The bevel pinion of a robot's wrist gearbox should go in and out as one unit with its bearings. Design the body that holds them.

The datum is a machined seat on the gearbox; depths count inward along the pinion's axis. The gearbox has a 33 mm bore, 38.5 mm deep, and two M4 threads 23 mm to either side of the axis. From 22 mm in, the bore's side is open toward the gear that the pinion drives: over 77° of its round at 28 mm.

- Lip seal 15 × 24 × 5: from 3 mm outside the seat to 2 mm inside.
- Bearing 6901 (12 × 24 × 6): from 3 to 9 mm.
- Bearing 6001 (12 × 28 × 8): from 20 to 28 mm.
- The pinion's teeth begin at 29.3 mm and are 32 mm across.

A turning yoke, 24 mm across, leaves 7 mm outside the seat. The teeth push sideways with up to 1.2 kN, about 9 mm beyond the inner bearing's middle. Grease inside, daily hosing outside. 300 a year.

The pinion overhangs, so the inner bearing carries most: 1.2 × (18 + 9)/18 = 1.8 kN from the tooth force. That is why the larger bearing lies next to the teeth, and why the body must fit the gearbox closely there.

I turn it from 6061-T6 bar, 32.96 mm outside for a sliding fit in the 33 mm bore. The inner bearing's seat leaves 2.5 mm of wall, backed by the gearbox except where the bore is open toward the gear. The teeth push across that opening and away from it, so the load falls on wall that is backed. The body stops at 28 mm, clear of the teeth. Since the teeth are smaller than the bore, pinion and cartridge come out together.

From outside, one 24 mm bore takes both the seal and the smaller bearing. A 22 mm bore between the bearings leaves a shoulder for each. An O-ring groove just inside the seat keeps water out, with 3.3 mm of wall left under it. The 4 mm flange is milled down to a round with two ears for the M4 screws, and stays 3 mm from the yoke.

The part in build123d (millimetres):

```python
"""Pinion cartridge. z = 0 is the outer face of its flange and z runs inward, so the gearbox's seat is at z = 4.
The depths among the constants (50 to 82) count from a point 54 mm outside the seat. The larger bearing lies next to the teeth."""

from build123d import *

SLIP = 0.04
LEAD = 0.5
SQUEEZED = 0.8
CLEAR = {3: 3.4, 4: 4.5, 5: 5.5, 6: 6.6, 8: 9, 10: 11, 16: 17.5}
BEARINGS = {6205: (25, 52, 15), 6203: (17, 40, 12), 6005: (25, 47, 12), 6003: (17, 35, 10), 6001: (12, 28, 8), 6901: (12, 24, 6), 606: (6, 17, 6), 608: (8, 22, 7)}
CARTRIDGE_T = 50
CARTRIDGE_SEAT = 54
CARTRIDGE_END = 82
CARTRIDGE_D = 33
CARTRIDGE_SCREW = 23
INPUT_BEARINGS = (57, 74)
CARTRIDGE_GROOVE = 57
DOWN = (Align.CENTER, Align.CENTER, Align.MAX)


def outline(corners, plane=Plane.XY):
    """A polygon on a plane. A third number on a corner is its chamfer, or its radius if negative."""
    points, rounds = [], []
    for before, (x, y, *edge), after in zip([corners[-1], *corners], corners, [*corners[1:], corners[0]]):
        here = Vector(x, y)
        if edge and edge[0] > 0:
            points += [here + (Vector(*other[:2]) - here).normalized() * edge[0] for other in (before, after)]
        else:
            points.append(here)
            rounds += [(here, -edge[0])] if edge else []
    face = Face(Wire.make_polygon(points))
    for here, radius in rounds:
        face = face.fillet_2d(radius, [face.vertices().sort_by_distance(here)[0]])
    return plane * (face if face.normal_at().Z > 0 else -face)


def half(*corners):
    """The half section of a round piece, from (diameter, z) corners."""
    return outline([(d / 2, *rest) for d, *rest in corners], Plane.XZ)


def ring_groove(d, bore, cord, z):
    """The corners of an O-ring's groove round z, in rising order, on a spigot of diameter d in that bore."""
    floor, side = bore - 2 * SQUEEZED * cord, round(0.68 * cord, 1)
    return (d, z - side), (floor, z - side), (floor, z + side), (d, z + side)


def drilled(d, depth):
    Cylinder(d / 2, depth, align=DOWN, mode=Mode.SUBTRACT)


def cartridge_flange_sketch(room=0):
    with BuildSketch() as flange:
        Circle(CARTRIDGE_D / 2 + 2 + room)
        SlotCenterToCenter(2 * CARTRIDGE_SCREW, 12 + 2 * room, rotation=90)
        fillet(flange.vertices().filter_by(lambda v: abs(v.Y) < CARTRIDGE_SCREW - 1 and abs(v.X) < 8), 6)
    return flange.sketch


z = lambda along: along - CARTRIDGE_T
(_, upper, width), lower, long = BEARINGS[6901], BEARINGS[6001][1], CARTRIDGE_END - CARTRIDGE_T
with BuildPart() as cartridge:
    revolve(half((upper, 0, LEAD), (60, 0), (60, z(CARTRIDGE_SEAT)), (CARTRIDGE_D - SLIP, z(CARTRIDGE_SEAT)), *ring_groove(CARTRIDGE_D - SLIP, CARTRIDGE_D, 1.5, z(CARTRIDGE_GROOVE)),
                 (CARTRIDGE_D - SLIP, long, LEAD), (lower, long, LEAD), (lower, z(INPUT_BEARINGS[1])), (upper - 2, z(INPUT_BEARINGS[1])), (upper - 2, z(INPUT_BEARINGS[0]) + width),
                 (upper, z(INPUT_BEARINGS[0]) + width)), Axis.Z)
    extrude(cartridge_flange_sketch(), long, mode=Mode.INTERSECT)
    with Locations((0, -CARTRIDGE_SCREW, 5), (0, CARTRIDGE_SCREW, 5)):
        drilled(CLEAR[4], 5)

result = cartridge.part
```
